A floor washer's suction hose has to plug onto the top of its squeegee beam and come off by hand for cleaning. The beam is a painted aluminium casting.

- Datum: the beam's top face.
- Socket in the beam: 38.1 mm in diameter, 7 mm deep, with a 28 mm throat below it.
- A carrier plate 4.76 mm thick lies on the beam, with a slot 39.5 mm wide round the connection.
- Hose cuff: 38 mm bore; it wants at least 50 mm to grip above the plate.
- Suction up to 10 kPa; pulls of about 100 N when the hose is taken off.
- Dirty water and grit pass through. 300 a year.

Everything here is 38 mm across, which is a stock tube size, so the part can be a plain length of tube. I saw it from 38 × 1.5 mm 304: it resists water and grit, and its 35 mm bore is wider than the 28 mm throat, so dirt that passes the throat doesn't lodge here.

The length is 70 mm. Of that, 7 mm sit in the socket and about 5 mm pass the carrier plate, which leaves 58 mm for the cuff. It is glued in, as steel can't be welded to the casting. Stock tube can measure up to 0.3 mm over its 38 mm, though, and such a piece won't enter a 38.1 mm socket. I have therefore asked the beam's designer to bore the socket to 38.4 mm, which takes every piece; the tube itself stays as it is. A piece of just 38 mm then has a gap of 0.2 mm all round, so the glue is a two-part epoxy paste, which fills it. The joint has π × 38 × 7 = 836 mm², so a pull of 100 N loads the glue with only 0.12 MPa. A sideways wrench on the hose levers harder on so short a socket, and that is to be tested.

The model, in build123d:

```python
"""Hose spigot. z = 0 is its lower end, on the socket's floor, 7 mm below the beam's top face."""

from build123d import *

BEAM_Z = (30, 54, 62)
SPIGOT_Y = 475
SPIGOT_TOP = 125
HOSE_D = 38
PIPE_WALL = 1.5


def outline(plane, points, radius=0):
    """A sketch of one polygon, its corners rounded."""
    turn = sum(a[0] * b[1] - a[1] * b[0] for a, b in zip(points, points[1:] + points[:1]))
    with BuildSketch(plane) as sketch:
        Polygon(*(points if turn > 0 else points[::-1]), align=None)
        if radius:
            fillet(sketch.vertices(), radius)
    return sketch.sketch


def turned(profile, mode=Mode.ADD):
    """Revolves (diameter, z) corners about z."""
    revolve(outline(Plane.XZ, [(d / 2, z) for d, z in profile]), Axis.Z, mode=mode)


SPIGOT = Pos(0, SPIGOT_Y, BEAM_Z[1] + 1)
bore = HOSE_D - 2 * PIPE_WALL
d = HOSE_D
low = 0
high = SPIGOT_TOP - SPIGOT.position.Z

with BuildPart() as piece:
    turned([(bore, low), (d, low), (d, high), (bore, high)])

result = piece.part
```
